- Two of these guide the pressure bar of a thermal cycler's heated lid straight down and up; 3,000 are needed a year.
- Datum: underside of the lid's steel deck, measured downwards.
- Deck: 1.5 mm sheet with a 3.4 mm hole on the post's axis, reached from above. The two axes are 56 mm apart.
- Bar: a sintered bronze bush, 6 mm bore and 10 mm long, slides on each post. It lies at 13 to 23 mm with the lid up and at 23 to 33 mm with it down.
- The cap force does not pass through the posts. The cams that lower the bar also push it sideways, with up to 25 N per post, 28 mm below the deck.
- Room ends 40 mm below the deck, at a heater that runs at 110 °C.
- Warm, sometimes humid air; no upkeep.

This post only guides, so what counts is a smooth, straight surface that does not rust. It is turned from free-cutting 303 stainless steel, tapped and parted off in one chucking.

At 5.95 mm across it has 0.05 mm of play in the 6 mm bush. It is 34 mm long and keeps its full diameter to 33.2 mm, so the bush is still wholly supported at the bottom of its stroke. The end beyond that is tapered, to lead into the bush.

The sideways load bends the post as a cantilever. At the threaded root, 25 × 28 / 19.3 = 36 MPa; the post itself bends about 0.015 mm at the bush, less than the play.

An M3 thread 6 mm deep takes a screw from above, and the top face seats flat on the deck. The deck's 3.4 mm hole leaves 0.2 mm of freedom all round, so both posts can settle to the bar's bushes before they are tightened.

CAD program (OpenSCAD, mm):

```openscad
// Guide post, drawn upside down: z = 0 is the top face, which seats on the deck's underside, and z grows toward the lower end.

$fn = 96;

eps = 0.01;

POST_D = 6;
POST_L = 34;

// A tapped or reamed hole from z = 0 upward, with the drilled hole and its point beyond it.
module blind_hole(d, depth, core, core_depth) {
    rotate_extrude()
        polygon([
            [0, -eps],
            [d / 2, -eps],
            [d / 2, depth],
            [core / 2, depth],
            [core / 2, core_depth],
            [0, core_depth + 0.3 * core]
        ]);
}

POST_THREAD = [3, 6, 2.5, 8];  // d, depth, core, core_depth

r = (POST_D - 0.05) / 2;

difference() {
    rotate_extrude()
        polygon([
            [0, 0],
            [r - 0.3, 0],
            [r, 0.3],
            [r, POST_L - 0.8],
            [r - 0.3, POST_L],
            [0, POST_L]
        ]);
    blind_hole(POST_THREAD[0], POST_THREAD[1], POST_THREAD[2], POST_THREAD[3]);
}
```
